Design the front end of a servo motor: it bolts to the machine, carries the fixed shaft bearing and closes the frame.
- Datum: mounting face, rearward positive.
- Machine: 95 mm pilot, 3 mm high; four M8 bolts on a 115 mm circle at 45°, 9 mm holes, heads on the motor's side.
- Shaft shoulder at 0; hubs may touch it.
- Shaft seal 35 × 7 mm, ahead of the bearing.
- Bearing 42 × 12 mm from 13 to 25 mm, with a circlip just ahead in 36 mm of room. The circlip goes on from the front, before the seal, and needs about 29 mm to pass.
- A ring behind the bearing, 74 mm across with a 41.9 mm nose 3.5 mm long, is drawn forward by three M5×20 screws on a 62 mm circle at 90°, 210° and 330°, with 1 mm sealing rings under their heads. Their tips reach 35 mm.
- Frame: 115 mm square with its corners cut to 137 mm diameter, face at 51 mm, bore 102 mm by 8 mm deep, O-ring 99 × 1.5 mm, M5 threads on a 127 mm circle at 45°.
- Loads: 615 N radial and 250 N axial at the bearing, 24 N m. IP65. 1,500 a year.

The M8 heads need space behind the flange, so flange and frame joint are parted by a hollow neck. That shape suits a gravity die casting in A356, with slides round the neck and the fits turned afterwards.

The neck is a cone with diagonal flats, which clear a seated 13 mm bolt head by over 2 mm. The flange is 5.5 mm at its rim, with cast pads milled square at 6.5 mm as bolt seats. Ears 8 mm thick take the frame screws.

Inside, a 54 mm hub leaves 6 mm of wall round the bearing. Three webs 15 mm wide tie it to the neck and hold the ring's screws in 9.2 mm bores, with about 3.5 mm of metal each side. Pockets between the webs save weight. The face is recessed 1.5 mm, so the seal starts behind the shaft's shoulder and no hub can rub on it. A lip of 31 mm bore stops the seal and lets the circlip pass, and the bearing rests on its own shoulder at 13 mm.

The model, in FreeCAD:

```python
"""Front shield."""

import FreeCAD as App
import Part
from FreeCAD import Vector
from math import asin, cos, degrees, hypot, radians, sin, sqrt, tan

FRAME, CORNER_D = 115, 137
HOUSING_AT = 51
REGISTER_D = 102
REGISTER_PLAY = 0.05
SPIGOT_D, SPIGOT_L, SPIGOT_BORE = REGISTER_D - REGISTER_PLAY, 7, 94
O_GROOVE_D = 99.7
O_GROOVE_W = 2
O_GROOVE_FROM = 2
LEAD_IN = 0.5
CLEARANCE = {3: 3.4, 4: 4.5, 5: 5.5}
FLANGE, FLANGE_CORNER_D, FLANGE_T, FLANGE_DRAFT = 105, 138, 5.5, 2
PILOT_D, PILOT_H, RECESS_D, RECESS_DEPTH = 95, 3, 85, 1.5  # floor and seal lie behind the shaft's shoulder, clear of any hub
MOUNT_PCD, MOUNT_D = 115, 9
BOLT_PAD_W, BOLT_PAD_H, BOLT_SEAT_AT, BOLT_SEAT_FROM = 17, 1.7, 6.5, 48.5  # cast pads behind the flange, milled square for the M8 bolts
NECK_D, NECK_FLATS, NECK_SLOPE = 101.5, 93, 7.3  # across the cone and its diagonal flats, carried on to station 0
RIB_W, RIB_H, NECK_ROOT_R = 10, 1, 1
EAR_AT, EAR_STEP, EAR_SQUARE, EAR_FROM, RIM_AT = 43, 1, 105, 51.7, 45  # the pads are milled from EAR_FROM outward
CORNER_PCD = 127
CAP_PCD, CAP_BORE_D, CAP_SCREW_AT = 62, 9.2, 16
CAP_ANGLES = (90, 210, 330)
FRONT_WALL, HUB_AT, HUB_D, HUB_WEB, ROOM_D, CORE_DRAFT = 8, 27, 54, 15, 88, 3
SEAL_D = 35
SEAL_W, SEAL_STOP_D, SEAL_STOP_W, CLIP_ROOM_D = 7, 31, 1.5, 36
SEAL_TO = RECESS_DEPTH + SEAL_W
FRONT_BEARING, FRONT_BEARING_AT = (20, 42, 12, 27), 13
ORIGIN, Z_AXIS = Vector(0, 0, 0), Vector(0, 0, 1)


def polar(r, angle):
    return r * cos(radians(angle)), r * sin(radians(angle))


def slope(angle):
    return tan(radians(angle))


def corners(pcd):
    return [polar(pcd / 2, 45 + 90 * k) for k in range(4)]


def polygon(points):
    """Closed wire through the points."""
    return Part.makePolygon(points + points[:1])


def square(side, z):
    return polygon([Vector(x, y, z) for x, y in corners(side * sqrt(2))])


def block(side, height, z):
    """Square block centred on the z axis, from z up."""
    return Part.makeBox(side, side, height, Vector(-side / 2, -side / 2, z))


def around(shape, angles):
    return [shape.rotated(ORIGIN, Z_AXIS, angle) for angle in angles]


def turned(points):
    """Solid of revolution about z from (diameter, z) points."""
    half = Part.Face(polygon([Vector(d / 2, 0, z) for d, z in points]))
    return half.revolve(ORIGIN, Z_AXIS, 360)


def spigot_outline(face, way):
    """The outside of a spigot with its O-ring groove, from the joint face at z = face toward way."""
    steps = [(SPIGOT_D, 0), (SPIGOT_D, O_GROOVE_FROM), (O_GROOVE_D, O_GROOVE_FROM), (O_GROOVE_D, O_GROOVE_FROM + O_GROOVE_W),
             (SPIGOT_D, O_GROOVE_FROM + O_GROOVE_W), (SPIGOT_D, SPIGOT_L - LEAD_IN), (SPIGOT_D - 2 * LEAD_IN, SPIGOT_L)]
    return [(d, face + way * z) for d, z in steps]


def hub_pocket(inset, z):
    """Outline at z of a pocket between the front hub and the neck, centred on +x and drawn in by inset."""
    outer, inner = ROOM_D / 2 - 0.5 - inset, HUB_D / 2 + inset
    web, blend = HUB_WEB / 2 + inset, 5 - inset
    # centres of the corner rounds, seen from the middle line of the web
    y = web + blend
    outer_angle = degrees(asin(y / (outer - blend)))
    inner_angle = degrees(asin(y / (inner + blend)))
    outer_x = polar(outer - blend, outer_angle)[0]
    inner_x = polar(inner + blend, inner_angle)[0]
    inner_dx, inner_dy = polar(blend, inner_angle / 2 - 135)
    outer_dx, outer_dy = polar(blend, outer_angle / 2 - 45)
    side = [polar(inner, inner_angle), (inner_x + inner_dx, y + inner_dy), (inner_x, web),
            (outer_x, web), (outer_x + outer_dx, y + outer_dy), polar(outer, outer_angle)]
    turn = App.Rotation(Z_AXIS, -60)
    a = [turn.multVec(Vector(px, py, z)) for px, py in side]
    b = [Vector(p.x, -p.y, p.z) for p in a]
    curves = [Part.Arc(a[0], a[1], a[2]), Part.LineSegment(a[2], a[3]), Part.Arc(a[3], a[4], a[5]),
              Part.Arc(a[5], Vector(outer, 0, z), b[5]),
              Part.Arc(b[5], b[4], b[3]), Part.LineSegment(b[3], b[2]), Part.Arc(b[2], b[1], b[0]),
              Part.Arc(b[0], Vector(inner, 0, z), a[0])]
    return Part.Wire([curve.toShape() for curve in curves])


def front_room():
    """What the steel core leaves hollow in the front shield."""
    depth = HUB_AT - FRONT_WALL
    pocket = Part.makeLoft([hub_pocket(depth * slope(CORE_DRAFT), FRONT_WALL), hub_pocket(0, HUB_AT)], True, True)
    pocket = pocket.makeFillet(2, [e for e in pocket.Edges if e.BoundBox.ZMax < FRONT_WALL + 0.1])
    end = HOUSING_AT + SPIGOT_L
    room = turned([(0, HUB_AT), (ROOM_D, HUB_AT), (SPIGOT_BORE, end), (0, end)])
    return room.multiFuse(around(pocket, [angle + 60 for angle in CAP_ANGLES])).removeSplitter()


def front_skin():
    """Flange, neck and ear plate of the front shield, solid."""
    grow = 2 * RIM_AT * slope(NECK_SLOPE)
    neck = Part.makeCone(NECK_D / 2, (NECK_D + grow) / 2, RIM_AT)
    flats = Part.makeLoft([square(NECK_FLATS, 0), square(NECK_FLATS + grow, RIM_AT)], True, True)
    neck = neck.common(flats.rotated(ORIGIN, Z_AXIS, 45))
    top = NECK_D / 2 + RIB_H
    rib_points = [(top - 8, 1), (top + slope(NECK_SLOPE), 1), (top + grow / 2, RIM_AT), (top - 8, RIM_AT)]
    rib = Part.Face(polygon([Vector(x, -RIB_W / 2, z) for x, z in rib_points])).extrude(Vector(0, RIB_W, 0))
    neck = neck.multiFuse(around(rib, (0, 90, 180, 270))).removeSplitter()
    neck = neck.cut(block(FLANGE, 1, 0))

    root = FLANGE_T + (FLANGE_CORNER_D - ROOM_D) / 2 * slope(FLANGE_DRAFT)
    flange = turned([(0, 0), (FLANGE_CORNER_D, 0), (FLANGE_CORNER_D, FLANGE_T), (ROOM_D, root), (0, root)])
    flange = flange.common(block(FLANGE, 2 * root, 0))

    a, b = Vector(ROOM_D / 2, -BOLT_PAD_W / 2 - 0.5, 0), Vector(MOUNT_PCD / 2, -BOLT_PAD_W / 2, 0)
    c, d = Vector(MOUNT_PCD / 2, BOLT_PAD_W / 2, 0), Vector(ROOM_D / 2, BOLT_PAD_W / 2 + 0.5, 0)
    tip = Vector(MOUNT_PCD / 2 + BOLT_PAD_W / 2, 0, 0)
    outline = Part.Wire([Part.LineSegment(a, b).toShape(), Part.Arc(b, tip, c).toShape(),
                         Part.LineSegment(c, d).toShape(), Part.LineSegment(d, a).toShape()])
    bolt_pad = Part.Face(outline).extrude(Vector(0, 0, 2 * root))
    bolt_pad = bolt_pad.common(turned([(0, 1), (FLANGE_CORNER_D, 1), (FLANGE_CORNER_D, FLANGE_T + BOLT_PAD_H),
                                       (ROOM_D, root + BOLT_PAD_H), (0, root + BOLT_PAD_H)]))

    ears = Part.makeLoft([square(EAR_SQUARE, EAR_AT + EAR_STEP), square(FRAME, RIM_AT)], True, True)
    ears = ears.multiFuse([block(EAR_SQUARE, EAR_STEP, EAR_AT), block(FRAME, HOUSING_AT - RIM_AT, RIM_AT)]).removeSplitter()
    ears = ears.common(Part.makeCylinder(CORNER_D / 2, HOUSING_AT))

    skin = flange.fuse(neck).removeSplitter()
    # where the neck meets the back of the flange
    neck_root = [e for e in skin.Edges
                 if FLANGE_T < e.CenterOfMass.z < root and hypot(e.CenterOfMass.x, e.CenterOfMass.y) < FLANGE / 2 - 0.2]
    skin = skin.makeFillet(NECK_ROOT_R, neck_root)
    skin = skin.fuse(ears).removeSplitter()
    return skin.multiFuse(around(bolt_pad, (45, 135, 225, 315))).removeSplitter()


def front_bore():
    """Seal bore, its stop, room for the circlip and the bearing seat, from the floor of the recess."""
    seat = FRONT_BEARING[1]
    return [(SEAL_D + 2 * LEAD_IN, RECESS_DEPTH), (SEAL_D, RECESS_DEPTH + LEAD_IN), (SEAL_D, SEAL_TO), (SEAL_STOP_D, SEAL_TO), (SEAL_STOP_D, SEAL_TO + SEAL_STOP_W),
            (CLIP_ROOM_D, SEAL_TO + SEAL_STOP_W), (CLIP_ROOM_D, FRONT_BEARING_AT), (seat, FRONT_BEARING_AT), (seat, HUB_AT - LEAD_IN), (seat + 2 * LEAD_IN, HUB_AT)]


shield = front_skin()
shield = shield.makeChamfer(LEAD_IN, [e for e in shield.Edges if e.BoundBox.ZMax < 0.1])
shield = shield.fuse(turned([(RECESS_D, 0), (RECESS_D, -PILOT_H), (PILOT_D - 2 * LEAD_IN, -PILOT_H), (PILOT_D, LEAD_IN - PILOT_H), (PILOT_D, 0)]))
shield = shield.fuse(turned([(0, HOUSING_AT), *spigot_outline(HOUSING_AT, 1), (0, HOUSING_AT + SPIGOT_L)])).removeSplitter()
shield = shield.cut(front_room())
shield = shield.cut(turned([(0, 0), (RECESS_D, 0), (RECESS_D, RECESS_DEPTH), *front_bore(), (0, HUB_AT)]))

ear_mill = Part.makeBox(FRAME / 4, FRAME / 2, 4, Vector(EAR_FROM, -FRAME / 4, EAR_AT - 4))
shield = shield.cut(around(ear_mill, (45, 135, 225, 315)))
seat_mill = Part.makeBox(FRAME / 4, FRAME / 4, 4, Vector(BOLT_SEAT_FROM, -FRAME / 8, BOLT_SEAT_AT))
shield = shield.cut(around(seat_mill, (45, 135, 225, 315)))

holes = [Part.makeCylinder(MOUNT_D / 2, 2 * FLANGE_T, Vector(x, y, 0)) for x, y in corners(MOUNT_PCD)]
holes += [Part.makeCylinder(CLEARANCE[5] / 2, HOUSING_AT - EAR_AT, Vector(x, y, EAR_AT)) for x, y in corners(CORNER_PCD)]
shield = shield.cut(holes)
for x, y in [polar(CAP_PCD / 2, angle) for angle in CAP_ANGLES]:
    shield = shield.cut(Part.makeCylinder(CAP_BORE_D / 2, CAP_SCREW_AT, Vector(x, y, 0)))
    shield = shield.cut(Part.makeCylinder(CLEARANCE[5] / 2, HUB_AT, Vector(x, y, 0)))

result = shield.removeSplitter()
Part.show(result)
```
